Please design the cover that closes the gear chamber under each rotor pod of a toy quadcopter. It keeps grass and fingers out, and the air that cools the motor must leave through it.

Datum: rotor axis, x outward along the arm, depths below the pod's flat underside.

- Gear: 18.5 mm across, 1.2 to 3.2 mm deep, with a small gate mark at its centre.
- Pinion: 4.1 mm across at x = -10.7, down to 4.1 mm.
- The pod has a rim 0.7 mm deep to locate you. Its outline is a circle of radius 9.6 at x = 0 and one of radius 3.5 at x = -11.4, joined by tangents.
- Pilot holes for 1.7 mm tapping screws at x = -17 and 11.5.
- An optional blade guard clamps onto your underside, which lies 5.5 mm deep. Its pocket is a circle of radius 12.5 at x = 2.6 and one of radius 2.5 at x = -17, joined likewise.

400,000 a year.

The cover carries little but the clamping of a guard. It has to be light, tough and cheap, so it is moulded in PP in a plain two-part tool, with a wall of 0.8 mm at the mouth.

The chamber follows the pod's rim with 0.1 mm of play: radius 9.7 round the gear and 3.6 round the pinion. That leaves over 0.3 mm beside the gear's teeth, once room air has swollen them, and 0.6 mm under the pinion.

The outside is a larger egg shape that runs out to the inner screw, so that screw needs no separate lug. The outer screw passes through a 3.5 mm boss on the rim. Both holes are 1.9 mm and go through the full 5.5 mm height, so the screws clamp solid plastic and not the thin floor.

Five curved slots in the floor let the air out. At 2.2 mm wide they keep fingers from the teeth. A 3.9 mm hole in the middle clears the gear's gate mark.

The part in FreeCAD (millimetres):

```python
"""Gear cover, as it sits under the pod: z points up along the rotor axis, and the pod's flat underside lies at z = -6.5."""

import FreeCAD as App
import Part
from FreeCAD import Vector
from math import acos, cos, degrees, radians, sin, tan

DRAFT, RIB_DRAFT = 1, 0.6
POD_DEPTH = 6.5
CLEAR_D = 1.9
BOSS_D = 3.5
BUSH_BORE = 2
SHAFT_D = BUSH_BORE - 0.04
COVER_Z, CHAMBER_R, CHAMBER_TAIL = -12, 9.7, (-11.4, 3.6)  # the tail, round the pinion: place and radius
COVER_SCREWS = (-17, 11.5)  # from the rotor axis, along the arm
COVER_WALL = 0.8
COVER_EAR_R = 2.2
COVER_VENT_R, COVER_VENT_W, COVER_VENT_ARC, COVER_VENTS = 5.6, 2.2, 22, (-150, -71, 0, 71, 150)


def polar(r, angle, z=0):
    return Vector(r * cos(radians(angle)), r * sin(radians(angle)), z)


def posts(points, d, tip, root, draft=DRAFT):
    """Round bosses or holes of diameter d at the height tip, which widen toward root by their draft."""
    height = abs(tip - root)
    radii = (d / 2 + height * tan(radians(draft)), d / 2)
    shapes = []
    for x, y in points:
        base = Vector(x, y, min(tip, root))
        if draft:
            shapes.append(Part.makeCone(*(radii if root < tip else radii[::-1]), height, base))
        else:
            shapes.append(Part.makeCylinder(d / 2, height, base))
    return shapes


def arc_slot(r, middle, arc, width, z):
    start, end = middle - arc / 2, middle + arc / 2
    inner, outer = r - width / 2, r + width / 2
    start_tip = polar(r, start, z) + polar(width / 2, start - 90)
    end_tip = polar(r, end, z) + polar(width / 2, end + 90)
    return Part.Face(Part.Wire([
        Part.Arc(polar(outer, start, z), polar(outer, middle, z), polar(outer, end, z)).toShape(),
        Part.Arc(polar(outer, end, z), end_tip, polar(inner, end, z)).toShape(),
        Part.Arc(polar(inner, end, z), polar(inner, middle, z), polar(inner, start, z)).toShape(),
        Part.Arc(polar(inner, start, z), start_tip, polar(outer, start, z)).toShape(),
    ]))


def egg(r, tail_x, tail_r, z):
    """A circle at the origin and a smaller one on -x, joined by their tangents."""
    lean = degrees(acos((r - tail_r) / tail_x))
    tail = Vector(tail_x, 0, z)
    a, b = polar(r, -lean, z), polar(r, lean, z)
    c, d = tail + polar(tail_r, lean), tail + polar(tail_r, -lean)
    return Part.Wire([
        Part.Arc(a, Vector(r, 0, z), b).toShape(),
        Part.LineSegment(b, c).toShape(),
        Part.Arc(c, Vector(tail_x - tail_r, 0, z), d).toShape(),
        Part.LineSegment(d, a).toShape(),
    ])


def tapered_egg(r, tail_x, tail_r, depth, draft):
    """An egg at the pod's underside, drawn down by depth and narrowed by its draft."""
    inset = depth * tan(radians(draft))
    bottom = egg(r - inset, tail_x, tail_r - inset, -POD_DEPTH - depth)
    top = egg(r, tail_x, tail_r, -POD_DEPTH)
    return Part.makeLoft([bottom, top], True, True)


height = -POD_DEPTH - COVER_Z
cover = tapered_egg(CHAMBER_R + COVER_WALL, COVER_SCREWS[0], COVER_EAR_R, height, DRAFT)
cover = cover.makeFillet(0.7, [e for e in cover.Edges if e.CenterOfMass.z < COVER_Z + 0.01])
cover = cover.fuse(posts([(COVER_SCREWS[1], 0)], BOSS_D, COVER_Z, -POD_DEPTH, RIB_DRAFT)).removeSplitter()
cover = cover.cut(tapered_egg(CHAMBER_R, *CHAMBER_TAIL, height - COVER_WALL, RIB_DRAFT))

openings = [
    arc_slot(COVER_VENT_R, angle, COVER_VENT_ARC, COVER_VENT_W, COVER_Z).extrude(Vector(0, 0, COVER_WALL))
    for angle in COVER_VENTS
]
openings.append(Part.makeCylinder(SHAFT_D, COVER_WALL, Vector(0, 0, COVER_Z)))  # clears the gear's gate mark
openings += posts([(x, 0) for x in COVER_SCREWS], CLEAR_D, COVER_Z, -POD_DEPTH, 0)
cover = cover.cut(openings).removeSplitter()

result = cover
Part.show(result)
```
